Two horizontal bars on a glass lifter's frame each carry a pair of suction cups. Design the bar; 200 are needed a year.

From the bar's middle:
- It is welded at its middle to a sleeve 60 mm wide, which sits behind it.
- Each cup rides on a sliding sleeve, 104 mm long, with a 42 × 52 mm opening, the 52 mm upright and the corners rounded to 4 mm.
- The cup centres must lock at 215, 305 and 395 mm to each side. The lock is a 10 mm plunger pin, from below on one bar and from above on the other, 30 mm inboard of the cup's centre.
- Something must keep the sleeves from sliding off the ends.
- The frame passes doors 1.05 m wide.

The bar shares a 400 kg pane. If one vacuum circuit fails, a single cup on each bar carries 1,960 N, in any direction as the frame tilts and turns.

A sleeve that slides and locks wants a box tube. 40 × 50 mm fits the opening with 1 mm to each side, and it can't twist in it.

The worst bending is beside the central weld, with the cup right out: 1,960 N × 0.365 m = 715 N m. With a 3 mm wall and rounded corners the weaker direction has 5,690 mm³, so S355 sees about 126 MPa, and up to about 155 with the load on the diagonal.

Length is 930 mm, which passes the door with 120 mm to spare. The bar is sawn from stock tube, drilled and tapped, nothing more.

The 10.5 mm index holes go through top and bottom at 185, 275 and 365 mm to each side, matching the three cup places. They start well away from the weld, where bending is highest. At 455 mm a small screw, threaded M5 into the rear wall, stops the sleeve with its head. In the outermost place the sleeve ends at 447 mm, just short of it.

The part in CadQuery (millimetres):

```python
"""Crossbar. From its middle, x runs along the bar to the left, y to the rear and z up; RIGHT (-y) therefore points forward here."""

import cadquery as cq

SIDES = (-1, 1)  # right, then left

INDEX_HOLE = 10.5
BAR_TUBE = (40, 50, 3)
BAR_L = 930
BAR_HOLES = range(185, 366, 90)
BAR_STOP = 455


def box_tube(section, length):
    """Hollow section (wide, high, wall) along x."""
    wide, high, wall = section
    bore = cq.Workplane("XY").box(length, wide - 2 * wall, high - 2 * wall).edges("|X").fillet(wall)
    return cq.Workplane("XY").box(length, wide, high).edges("|X").fillet(2 * wall).cut(bore)


stop_holes = (
    cq.Workplane("XZ", origin=(0, BAR_TUBE[0] / 2, 0))
    .pushPoints([(s * BAR_STOP, 0) for s in SIDES])
    .circle(5 / 2)
    .extrude(BAR_TUBE[2])
)
index_holes = (
    cq.Workplane("XY", origin=(0, 0, -BAR_TUBE[1] / 2))
    .pushPoints([(s * x, 0) for s in SIDES for x in BAR_HOLES])
    .circle(INDEX_HOLE / 2)
    .extrude(BAR_TUBE[1])
)

result = box_tube(BAR_TUBE, BAR_L).cut(stop_holes).cut(index_holes)
```
